A walk-behind tug needs at least 13 N more on its front castor, which touches the ground 622 mm ahead of the drive axle, and a fixed ballast piece inside the box's front wall is to supply it. The wall's inner face is 329 mm ahead of the axle and the battery tray ends 22 mm behind that face; the free area on the wall runs from a battery clamp 88 mm off the centreline to the side wall at 216 mm, and from the floor at 52 mm above the ground to a gauge's ring nut at 299 mm. It sits in a dry, ventilated box, must never shift in an emergency stop, and 120 are made each year.

Ballast works best far forward, so this narrow gap against the front wall is worth filling. Plate steel is dense and cheap, and one laser-cut blank of S235 needs no other work before it is welded to the wall. Welding also settles the emergency stop, with no fasteners to come loose behind the battery.

The blank is 110 × 230 × 15 mm: 0.38 litres × 7.85 = 3.0 kg. Its middle lies 321 mm ahead of the axle, so the castor gains 3.0 × 9.81 × 321 / 622 = 15 N.

At 15 mm thick it leaves 7 mm to the battery tray. It spans 94 to 204 mm from the centreline and 62 to 292 mm above the ground. That keeps 6 mm to the clamp, 7 mm to the gauge's nut, and 10 mm or more at the floor and side for the weld. Corners have a 10 mm radius.

The model, in build123d:

```python
"""Wall weight. x points forward from its rear face, 314 mm ahead of the drive axle; y is measured from the centreline and z from the ground."""

from build123d import *

WALL_WEIGHT_T, WALL_WEIGHT_Y, WALL_WEIGHT_Z = 15, (94, 204), (62, 292)  # between the front wall and the far battery


def outline(points, plane=Plane.XY):
    """A polygon; a third number rounds its corner."""
    with BuildSketch(plane) as sketch:
        with BuildLine():
            Polyline([p[:2] for p in points], close=True)
        make_face()
        for p in points:
            if len(p) > 2:
                fillet(sketch.vertices().sort_by_distance((*p[:2], 0))[0], p[2])
    return sketch.sketch


def rectangle(x0, x1, y0, y1, r=0, plane=Plane.XY):
    return outline([(x, y, r) if r else (x, y) for x, y in ((x0, y0), (x1, y0), (x1, y1), (x0, y1))], plane)


with BuildPart() as part:
    extrude(rectangle(*WALL_WEIGHT_Y, *WALL_WEIGHT_Z, 10, Plane.YZ), WALL_WEIGHT_T)

result = part.part
```
